An aluminium motor bracket needs a lasting seat for its front bearing and shaft seal. All positions are from the motor's mounting face, forward positive. The bracket's bore is 105.975 to 106.000 mm from −25 to −8 mm, then 110.4 mm out to +3.5 mm. The 40 × 80 × 18 bearing lies from −25 to −7 mm, and a 40 × 60 × 8 seal from −4.5 to +3.5 mm. Between them a circlip turns with the shaft; it sweeps 49.5 mm across and lies from −7 to −5.25 mm. A clamping ring behind the bearing reaches forward to −22.5 mm. It has four M5 threads on a 92 mm circle at 45° to the axes, and a 4 mm pin at radius 46 mm and 0° that ends at −18 mm. M5 × 25 screws with 1 mm sealing washers draw it up from the front and must reach −29 mm. The seat carries 2,375 N radially and 784 N axially, up to 80 °C; 1,500 are needed a year.

Steel grows with the bearing, so its fit changes little when the aluminium round it warms. The liner is turned from S355 hollow bar, with its outside and bearing seat cut in one chucking so that they run true.

The outside is 106.10 +0.025/0 mm, which gives 0.10 to 0.15 mm of shrink. That closes the inside by about 0.03 mm, so the bearing seat is bored to 80.03 H6. A 110 mm head stops the liner at the bracket's ledge.

The bearing's shoulder has a 70 mm bore and touches only the outer ring. A thin lip with a 54 mm bore stops the seal and clears the circlip by 2.25 mm all round. The rear face ends at −22 mm, 0.5 mm short of the clamping ring, so the screws always squeeze the bearing. Their counterbores are 14 mm wide and 8.5 mm deep, which puts the screw ends at −29 mm. The pin's hole is 4.3 mm, because it only clocks the ring.

The model, in CadQuery:

```python
"""Bearing liner."""

import math
import cadquery as cq

CLEARANCE = {2.5: 2.7, 3: 3.4, 4: 4.5, 5: 5.5, 8: 9.0}
DRILL_POINT = 140
EDGE = 0.5  # chamfer on machined edges
LEAD_IN = (0.5, 1.2)  # radial and axial, where a tight fit begins
HUB_Z = 3.5
FRONT_BEARING = (40, 80, 18)
FRONT_BEARING_Z = -7  # its front face
LINER_D = 106
LINER_HEAD_D = 110
LINER_HEAD_Z = -8
LINER_SHRINK = 0.1  # the least interference on the diameter; 0.04 of it is left at 80 C
LINER_CLOSING = 0.03  # the bearing's seat is bored this much over, and is H7 once the liner is shrunk in
RING_SHOULDER_D = 70  # liner and keeper touch the outer ring only
KEEPER_Z = FRONT_BEARING_Z - FRONT_BEARING[2]
KEEPER_T = 5  # behind the bearing
KEEPER_RIM = 2.5  # reaches over the outer ring, which centres the keeper
KEEPER_GAP = 0.5  # to the liner, so that the screws always clamp the ring
KEEPER_PIN_HOLES = (3.98, 4.3)  # reamed in the keeper, drilled in the liner
KEEPER_PIN_DEPTH = 5.5
KEEPER_CIRCLE = 92
KEEPER_SCREW = 5
KEEPER_SCREW_L = 25
KEEPER_BORE = 14
BONDED_SEAL = (5.7, 6.8, 9, 1, 0.12)  # under each head: bore of lip and of ring, outside, thickness, what the lip stands out
KEEPER_SCREW_SHORT = 1  # the screws end inside the keeper, clear of the rotor's core
KEEPER_BORE_DEPTH = HUB_Z - KEEPER_Z + KEEPER_T - KEEPER_SCREW_SHORT - KEEPER_SCREW_L + BONDED_SEAL[3]
OIL_SEAL = (40, 60, 8)
SEAL_STOP_Z = HUB_Z - OIL_SEAL[2]  # the seal's closed back lies here; lip and spring face the oil outside
SEAL_STOP_D = 54


def polar(radius, degrees):
    return radius * math.cos(math.radians(degrees)), radius * math.sin(math.radians(degrees))


def lean(height, degrees):
    """How far a drafted wall moves over its height."""
    return abs(height) * math.tan(math.radians(degrees))


def around(circle, first, count=4):
    """Evenly spaced points on a circle of that diameter."""
    return [polar(circle / 2, first + 360 * i / count) for i in range(count)]


KEEPER_POINTS = around(KEEPER_CIRCLE, 45)
KEEPER_PIN_POINT = (KEEPER_CIRCLE / 2, 0)


def broken(corners):
    """The points of a half section. A corner (r, z, c) is chamfered by c; (r, z, (radial, axial)) has a lead-in."""
    points = []
    for i, (r, z, *size) in enumerate(corners):
        if not size:
            points.append((r, z))
            continue
        radial, axial = size[0] if isinstance(size[0], tuple) else size * 2
        for other_r, other_z, *_ in (corners[i - 1], corners[(i + 1) % len(corners)]):
            along_z = abs(other_z - z) > abs(other_r - r)
            points.append((r, z + math.copysign(axial, other_z - z)) if along_z else (r + math.copysign(radial, other_r - r), z))
    return points


def half_section(corners):
    return cq.Workplane("XZ").polyline(broken(corners)).close()


def drilled_hole(d, depth):
    """A blind hole down from z = 0, with its drill point."""
    return half_section(
        [(0, 0), (d / 2, 0), (d / 2, -depth), (0, -depth - lean(d / 2, 90 - DRILL_POINT / 2))]
    ).revolve(360, (0, 0, 0), (0, 1, 0))


LINER_BACK_Z = KEEPER_Z + KEEPER_RIM + KEEPER_GAP
LINER_OUTSIDE = [
    (LINER_HEAD_D / 2, HUB_Z, EDGE),
    (LINER_HEAD_D / 2, LINER_HEAD_Z, EDGE),
    ((LINER_D + LINER_SHRINK) / 2, LINER_HEAD_Z),
    ((LINER_D + LINER_SHRINK) / 2, LINER_BACK_Z, LEAD_IN),
]
LINER_BEARING_SEAT = [
    ((FRONT_BEARING[1] + LINER_CLOSING) / 2, LINER_BACK_Z, EDGE),
    ((FRONT_BEARING[1] + LINER_CLOSING) / 2, FRONT_BEARING_Z),
    (RING_SHOULDER_D / 2, FRONT_BEARING_Z),
    (RING_SHOULDER_D / 2, SEAL_STOP_Z - 1.5),
    (SEAL_STOP_D / 2, SEAL_STOP_Z - 1.5),
]
LINER_SEAL_SEAT = [(SEAL_STOP_D / 2, SEAL_STOP_Z), (OIL_SEAL[1] / 2, SEAL_STOP_Z), (OIL_SEAL[1] / 2, HUB_Z, (0.4, 1))]

pin_hole = (
    drilled_hole(KEEPER_PIN_HOLES[1], KEEPER_PIN_DEPTH)
    .rotate((0, 0, 0), (1, 0, 0), 180)
    .translate((*KEEPER_PIN_POINT, LINER_BACK_Z))
)

liner = (
    half_section(LINER_OUTSIDE + LINER_BEARING_SEAT + LINER_SEAL_SEAT)
    .revolve(360, (0, 0, 0), (0, 1, 0))
    .copyWorkplane(cq.Workplane("XY", origin=(0, 0, HUB_Z)))
    .pushPoints(KEEPER_POINTS)
    .cboreHole(CLEARANCE[KEEPER_SCREW], KEEPER_BORE, KEEPER_BORE_DEPTH)
    .cut(pin_hole)
)

result = liner
```
